At the back of a clean-room machine, the front of an electrical rack is seen through an opening 446 mm wide and 408 mm high in a removable sheet-steel bezel, and two of these parts together line that opening so that nobody looks or reaches into the bay beside the rack. Taking the back of the bezel's sheet as datum, the rack's front lies 43.5 mm behind it, and from 25 mm behind it a frame rail runs only 3 mm above the opening's upper edge. The opening's corners have a 1.5 mm radius, the lining comes away with the bezel and carries no load, the bezel is painted after welding, and 60 machines a year take 120 pieces.

A four-sided frame bent from one strip would close round the press brake's tool. I split the lining into two equal L-shaped pieces with one bend each. One piece lines the top and a side; the other, given half a turn, lines the bottom and the opposite side.

Each is 1.5 mm DC01, laser cut, bent, welded to the back of the bezel and painted with it. The legs measure 446 and 408 mm inside, so their inner faces run flush with the opening's edges, and the bend's 1.5 mm inner radius follows its corner. All the metal lies outside the opening. Above it, the sheet takes up half of the 3 mm below the rail and leaves 1.5 mm.

The liner is 42 mm deep. It stops 43.5 - 42 = 1.5 mm short of the rack, so the bezel seats without touching it and the slit that remains is narrow.

The model, in FreeCAD:

```python
"""Bezel liner."""

import math

import FreeCAD as App
import Part
from FreeCAD import Vector

SKIN = 1.5
RACK_IN = 45
BEZEL_HOLE = (446, 408)


def make_bezel_liner():
    x, y = BEZEL_HOLE[0] / 2, BEZEL_HOLE[1] / 2
    z = 2 * SKIN - RACK_IN

    # Both bend radii share one centre: SKIN inside, 2 * SKIN outside
    cx, cy = x - SKIN, y - SKIN
    inner, outer = SKIN, 2 * SKIN
    k = math.sqrt(0.5)

    a = Vector(-x, y, z)
    b = Vector(cx, y, z)
    c = Vector(x, cy, z)
    d = Vector(x, -y, z)
    e = Vector(x + SKIN, -y, z)
    f = Vector(x + SKIN, cy, z)
    g = Vector(cx, y + SKIN, z)
    h = Vector(-x, y + SKIN, z)

    profile = Part.Wire([
        Part.LineSegment(a, b).toShape(),
        Part.Arc(b, Vector(cx + inner * k, cy + inner * k, z), c).toShape(),
        Part.LineSegment(c, d).toShape(),
        Part.LineSegment(d, e).toShape(),
        Part.LineSegment(e, f).toShape(),
        Part.Arc(f, Vector(cx + outer * k, cy + outer * k, z), g).toShape(),
        Part.LineSegment(g, h).toShape(),
        Part.LineSegment(h, a).toShape(),
    ])
    return Part.Face(profile).extrude(Vector(0, 0, -z))


result = make_bezel_liner()
Part.show(result)
```
